Background: a screwdriver slide is pulled down by an air cylinder whose rod is held in this block. The block rides on a rail guide and can lift 15 mm against a spring. Datum: guide's mounting face (forward), module centre plane (sideways), guide's middle (up).

- Guide: M3 holes, 4 deep, 12.5 above and below, at -8.5 and +16.5 sideways; body from -12 to +20. Base face 15 behind the datum.
- Rod: 2 forward, -17.5 sideways. Foot 9 across and 3.9 thick, underside 22 up; neck 5; full 10 diameter from 30.5 up. It needs 0.5 side float and enters sideways.
- Float screw M5, 6.5 forward on centre. Spring 10 outside, under a flange 10 across at 38 up, 60.5 long at rest. Stop sleeve 6.8 outside ends at -7.5.
- Return spring's 6 mm rod: 17 forward, -1.5 sideways; spring seat 36 up.
- M5 depth screw from below, 19 forward on centre.
- A moving plate passes 27 forward.
- Rod force: 141 N up, 188 N down. 600 a year.

Everything hangs on one piece so that rod, springs and stop keep their places: a 6061-T6 block, 38 x 44 x 62.5 with its wing, milled from bar and black anodised. Its front clears the passing plate by 1 mm.

The rod's axis lies only 2 mm before the guide face, so a 10 mm wide slot would break out behind. A wing 9.5 mm thick therefore reaches back beside the guide, 0.5 mm from it and 3 mm short of the base. The T-slot is 6 wide at the neck and 10 at the head, giving the foot its 0.5 mm float. At 141 N the lips bear on about 18 mm² inside the foot's chamfer, under 8 MPa.

The float spring has a 10.5 bore down to a 4 mm floor, which meets the stop sleeve after 15 mm. The rod hole is reamed 6 x 18, with a cross hole for a set screw. Guide screws are sunk 9.5 mm, so M3 x 20 reaches 3.5 mm into the guide.

The model, in build123d:

```python
"""Anchor block.

Forward is -x, and the guide's mounting face is at x = 59. y = 0 is the module's centre plane.
z = 0 is the block's underside, 26.5 below the guide's middle.
"""

import math
from build123d import *

BASE_X = 74
EDGE = 0.6
LEAD = 0.3
NUT_PLATE_X = (52.5, 64.5)
RAIL_Y = 4
RAIL_GROOVE = 1
GUIDE_H = 16
GUIDE_ACROSS = 25
LONG_GUIDE = (58.8, 43.4, 25)
RAIL_X = BASE_X + RAIL_GROOVE
GUIDE_X = RAIL_X - GUIDE_H
ANCHOR_X = 33
ANCHOR_W = 44
ANCHOR_H = 62.5
ANCHOR_GUIDE, ANCHOR_SINK, ANCHOR_SIDE_HOLES, ANCHOR_SIDE_Z = 26.5, 9.5, (38, 52), 37
WING_X, WING_STEP_X, WING_T, WING_H, ROD_SEAT = 71, 65, 9.5, 45, 56.5
WING_HOLE, SIDE_SLOTS, SIDE_SLOT = (66.5, 37), ((57.5, 12), (62, 18.5)), (3, 6.5, 2)
SEAM_W, SEAM_DEEP, SEAM_PATH = 1.5, 1, ((62, 20), (62, 43), (65, 43))
T_NECK = (6, 4)
T_HEAD = (10, 4)
ROD_FLOAT = 0.5
DEPTH_X = 40
DEPTH_L = 25
FLOAT_X = NUT_PLATE_X[0]
FLOAT_FLOOR = 4
FLOAT_BORE = 10.5
SPRING_ROD_X = 42
SPRING_ROD_Y = -1.5
SPRING_ROD_D = 6
SPRING_ROD_IN = 18
CYLINDER_X = 57
CYLINDER_Y = -17.5
ROD_D = 10
X, Y, Z = Vector(1, 0, 0), Vector(0, 1, 0), Vector(0, 0, 1)
UP = (Align.CENTER, Align.CENTER, Align.MIN)
PITCH = {2.5: 0.45, 3: 0.5, 4: 0.7, 5: 0.8, 6: 1, 8: 1.25}
CLEARANCE = {3: (3.4, 6), 4: (4.5, 7.5), 5: (5.5, 9.5)}  # hole and counterbore


def at_y(xz, y=0):
    return Vector(xz[0], y, xz[1])


def facing(spot, way):
    return Plane(Vector(spot), z_dir=way).location


def drill(spots, way, *steps, point=0, lead=0):
    """Stepped holes from the spots along way; a step is (diameter, depth), point the drill's angle in a blind hole."""
    with Locations(*[facing(s, way) for s in spots]):
        for d, depth in steps:
            Cylinder(d / 2, depth, align=UP, mode=Mode.SUBTRACT)
        if lead:
            Cone(steps[0][0] / 2 + lead, steps[0][0] / 2 - lead, 2 * lead, align=UP, mode=Mode.SUBTRACT)
        if point:
            with Locations((0, 0, depth)):
                Cone(d / 2, 0, d / 2 / math.tan(math.radians(point / 2)), align=UP, mode=Mode.SUBTRACT)


def tap(spots, way, d, depth):
    """Blind threads, drilled two pitches deeper."""
    drill(spots, way, (d, depth), (d - PITCH[d], depth + 2 * PITCH[d]), point=140)


def ream(spots, way, d, depth):
    """Blind dowel holes with a lead-in."""
    drill(spots, way, (d, depth), (d - 0.2, depth + 0.6), point=140, lead=LEAD)


def counterbore(spots, way, d, sink, depth):
    drill(spots, way, (CLEARANCE[d][1], sink), (CLEARANCE[d][0], depth))


def block(xs, ys, zs, mode=Mode.ADD):
    with Locations((min(xs), min(ys), min(zs))):
        Box(*(abs(b - a) for a, b in (xs, ys, zs)), align=Align.MIN, mode=mode)


def both(y):
    return -y, y


def guide_screws(x, z, pitch):
    return [Vector(x, RAIL_Y + dy, z + dz) for dz in both(pitch / 2) for dy in both(GUIDE_ACROSS / 2)]


half, wing = ANCHOR_W / 2, WING_T - ANCHOR_W / 2
with BuildPart() as anchor:
    block((ANCHOR_X, GUIDE_X), both(half), (0, ANCHOR_H))
    chamfer(anchor.faces().sort_by(Axis.X)[0].edges(), EDGE)
    block((GUIDE_X, WING_X), (-half, wing), (0, WING_H))
    block((GUIDE_X, WING_STEP_X), (-half, wing), (WING_H, ROD_SEAT))
    fillet(anchor.edges().filter_by(Axis.Y).filter_by_position(Axis.X, WING_STEP_X, WING_STEP_X).sort_by(Axis.Z)[0], 3.5)
    with BuildSketch(Plane.XY.offset(ROD_SEAT)):  # room for the rod extension
        with Locations((CYLINDER_X + ROD_D, CYLINDER_Y - ROD_D)):
            RectangleRounded(3 * ROD_D + 4 * ROD_FLOAT, 3 * ROD_D + 4 * ROD_FLOAT, 3.5)
    extrude(amount=ANCHOR_H, mode=Mode.SUBTRACT)
    for (wide, high), top in ((T_NECK, ROD_SEAT), (T_HEAD, ROD_SEAT - T_NECK[1])):
        with BuildSketch(Plane.XY.offset(top)):
            SlotCenterPoint((CYLINDER_X, -half), (CYLINDER_X, CYLINDER_Y), wide)
        extrude(amount=-high, mode=Mode.SUBTRACT)
    with BuildSketch(Plane.XZ.offset(half)):  # shallow groove in the wing's outer side
        for start, end in zip(SEAM_PATH, SEAM_PATH[1:]):
            SlotCenterPoint((Vector(start) + Vector(end)) / 2, end, SEAM_W)
    extrude(amount=-SEAM_DEEP, mode=Mode.SUBTRACT)
    with BuildSketch(Plane.XZ.offset(half)):
        with Locations(*SIDE_SLOTS):
            SlotOverall(SIDE_SLOT[1], SIDE_SLOT[0], rotation=90)
    extrude(amount=-SIDE_SLOT[2], mode=Mode.SUBTRACT)
    counterbore(guide_screws(ANCHOR_X, ANCHOR_GUIDE, LONG_GUIDE[2]), X, 3, ANCHOR_SINK, GUIDE_X - ANCHOR_X)
    drill([(FLOAT_X, 0, ANCHOR_H)], -Z, (FLOAT_BORE, ANCHOR_H - FLOAT_FLOOR), (CLEARANCE[5][0], ANCHOR_H))
    ream([(SPRING_ROD_X, SPRING_ROD_Y, ANCHOR_H)], -Z, SPRING_ROD_D, SPRING_ROD_IN)
    drill([(ANCHOR_X, SPRING_ROD_Y, ANCHOR_H - SPRING_ROD_IN + 4)], X, (3, SPRING_ROD_X - ANCHOR_X))
    tap([(DEPTH_X, 0, 0)], Z, 5, DEPTH_L - 1)
    tap([(x, -half, ANCHOR_SIDE_Z) for x in ANCHOR_SIDE_HOLES] + [at_y(WING_HOLE, -half)], Y, 3, 6)

result = anchor.part
```
